- Job: the one key on a toy robot's chest. It passes a finger's push to a small switch behind the chest wall.
- Datum: the switch's axis, x across, z up.
- Opening in the wall: corners (0, 7.5) R22, (±9.7, 6.2) R3.6 and (±6, −8.7) R6.8, widened by 0.25 mm all round.
- The chest bows at R60 across and R115 in height. Its foremost point lies at x = 0, z = −14.5.
- Behind the opening, a recess reaches 1.55 mm past those corners' outline and ends at z = 3.4. Its seat lies 1.55 mm under the chest's face.
- The switch's plunger is 3.5 mm across. Its tip rests 4.1 mm under the face and moves 0.25 mm.
- The key must not fall out, nor hold down a switch that is slightly tall.
- Load: 30 N from a child's finger. Indoor use.
- 100,000 a year.

The button has to move 0.25 mm, stay in the wall and never preload the switch. I mould it in ABS as a hollow cap with a flange behind the wall.

The flange is 1.1 mm thick and reaches about 1 mm past the opening's edge. It rests 0.4 mm short of its seat, and this play absorbs a tall switch. It ends at z = 3, below the top of the recess.

The cap stands 1.6 mm proud and follows the chest's curve, so it can still be felt when pressed. Its front edge is rounded by 1 mm. About 0.2 mm of gap all round lets it slide.

A 2.8 mm post in the middle meets the plunger. The cap is cored to a 1.5 mm front and sides of about 1.3 mm, so the thick face doesn't sink. A solid post would still do harm there: 2.9 mm thick at its root, about twice the front, it would leave a sink mark in the middle of the key. So the post has a 1.2 mm hole from its tip, 4.2 mm deep, which ends level with the inside of the front. Its wall is 0.9 mm at the root, about 60% of the front. At the tip it is 0.8 mm and at 30 N sees 30 / 5.0 = 6 MPa, which ABS bears easily.

The model, in build123d:

```python
"""Chest button, as it lies in the robot: its front looks toward -y, and the switch's axis, the brief's datum, runs along y at x = 0, z = 51."""

import math
from functools import cache
from build123d import *

CUT = Mode.SUBTRACT
KEEP = Mode.INTERSECT
WALL = 1.7
RIB_DRAFT = 0.6
PLAY = 0.1
BOSS_D = 4.6
CHEST_R, CHEST_TALL_R, CHEST_Y, CHEST_Z = 60, 115, -29.5, 36.5  # the chest bows by these radii across and in height, from its foremost point
BUTTON = [(0, 58.5, 22), (9.7, 57.2, 3.6), (6, 42.3, 6.8)]
BUTTON_HIGH = 1.6
BUTTON_Z = 51
BUTTON_SEAT = WALL - 0.15  # where its flange stops, under the chest's face
BUTTON_FREE = 0.4
CHEST_BOARD_AT = (-19.5, 42.6)
KEY = (6, 3.5, 5)  # tactile switch 6 x 6 x 5: side, body, height


def tan(degrees):
    return math.tan(math.radians(degrees))


def spot(axis, u, v, w):
    """The point w along an axis; u and v are the two other coordinates in the order x, y, z."""
    return Vector({"x": (w, u, v), "y": (u, w, v), "z": (u, v, w)}[axis])


def rect(u0, u1, v0, v1, r=0):
    return [(u0, v0, r), (u1, v0, r), (u1, v1, r), (u0, v1, r)]


def flipped(corners, side=-1):
    return [(side * c[0], *c[1:]) for c in corners]


def both(half):
    """A symmetric outline from its +x half."""
    return half + [c for c in flipped(half[::-1]) if c[0]]


def outline(axis, corners, w, grow=0):
    """A closed outline of lines and corner arcs at w along the axis, set outward by grow (one value, or one for each side)."""
    count, points = len(corners), [Vector(c[0], c[1]) for c in corners]
    grows = grow if isinstance(grow, list) else [grow] * count
    hand = math.copysign(1, sum(points[k - 1].cross(points[k]).Z for k in range(count)))
    ways = [(points[(k + 1) % count] - points[k]).normalized() for k in range(count)]
    outs = [Vector(d.Y, -d.X) * hand for d in ways]
    arcs = []
    for k, corner in enumerate(corners):
        a, b, turn = outs[k - 1], outs[k], ways[k - 1].cross(ways[k]).Z
        p = points[k] + Vector(grows[k - 1] * b.Y - grows[k] * a.Y, grows[k] * a.X - grows[k - 1] * b.X) / turn
        if len(corner) > 2 and corner[2]:
            r = max(corner[2] + math.copysign(1, turn * hand) * (grows[k - 1] + grows[k]) / 2, 0.15)
            half = ways[k - 1].get_angle(ways[k]) / 2
            middle = p + (ways[k] - ways[k - 1]).normalized() * r * (math.hypot(1, tan(half)) - 1)
            arcs.append([p - ways[k - 1] * r * tan(half), middle, p + ways[k] * r * tan(half)])
        else:
            arcs.append([p])
    arcs, edges = [[spot(axis, p.X, p.Y, w) for p in arc] for arc in arcs], []
    for arc, following in zip(arcs, arcs[1:] + arcs[:1]):
        edges += [Edge.make_three_point_arc(*arc)] if len(arc) > 1 else []
        edges.append(Edge.make_line(arc[-1], following[0]))
    return Wire(edges)


def stack(axis, corners, *levels):
    """A solid through one outline at several levels (w, grow): drafted walls, bevels and steps."""
    return Solid.make_loft([outline(axis, corners, w, grow) for w, grow in levels], ruled=True)


def prism(axis, corners, w0, w1, draft=0, grow=0):
    """An outline drawn from w0 to w1, widening by the draft as it goes."""
    if not draft:
        return Solid.extrude(Face(outline(axis, corners, w0, grow)), spot(axis, 0, 0, w1 - w0))
    return stack(axis, corners, (w0, grow), (w1, grow + abs(w1 - w0) * tan(draft)))


def rod(axis, at, d, w0, w1, draft=0):
    """A boss, pin or hole of diameter d at w0, widening by the draft toward w1."""
    base, high = Plane(spot(axis, *at, w0), z_dir=spot(axis, 0, 0, w1 - w0)), abs(w1 - w0)
    return Solid.make_cone(d / 2, d / 2 + high * tan(draft), high, base) if draft else Solid.make_cylinder(d / 2, high, base)


def boss(axis, at, top, foot, d=BOSS_D):
    return rod(axis, at, d, top, foot, RIB_DRAFT)


def slab(axis, w0, w1):
    return prism(axis, rect(-150, 150, -150, 150), w0, w1)


def chest_y(x, z, depth=0):
    reach = CHEST_R - CHEST_TALL_R + math.sqrt((CHEST_TALL_R - depth) ** 2 - (z - CHEST_Z) ** 2)
    return CHEST_Y + CHEST_R - math.sqrt(reach ** 2 - x ** 2)


@cache
def chest_form(depth=0):
    arc = Edge.make_three_point_arc(*[(0, chest_y(0, z, depth), z) for z in (10, CHEST_Z, 70)])
    upright = Axis((0, CHEST_Y + CHEST_R, 0), (0, 0, 1))
    corners = [arc @ 1, upright.position + (0, 0, 70), upright.position + (0, 0, 10), arc @ 0]
    section = Face(Wire([arc, *(Edge.make_line(a, b) for a, b in zip(corners, corners[1:]))]))
    return Solid.revolve(section.rotate(upright, 180), 360, upright)


with BuildPart() as button:
    add(prism("y", both(BUTTON), -22, -33, -RIB_DRAFT, PLAY))
    add(chest_form(-BUTTON_HIGH), mode=KEEP)
    fillet(button.faces().sort_by(Axis.Y)[0].edges(), 1)
    add(prism("y", both(BUTTON), -22, -33, grow=1.3) & chest_form(BUTTON_SEAT + BUTTON_FREE) & slab("z", 30, 54))
    add(chest_form(BUTTON_SEAT + BUTTON_FREE + 1.1), mode=CUT)
    add(prism("y", both(BUTTON), -21, -33, -RIB_DRAFT, -1.2) & chest_form(1.5 - BUTTON_HIGH), mode=CUT)
    add(boss("y", (0, BUTTON_Z), CHEST_BOARD_AT[0] - KEY[2], -30, 2.8))
    add(rod("y", (0, BUTTON_Z), 1.2, CHEST_BOARD_AT[0] - KEY[2], CHEST_BOARD_AT[0] - KEY[2] - 4.2, -RIB_DRAFT), mode=CUT)  # cores the post, so that the front doesn't sink

result = button.part
```
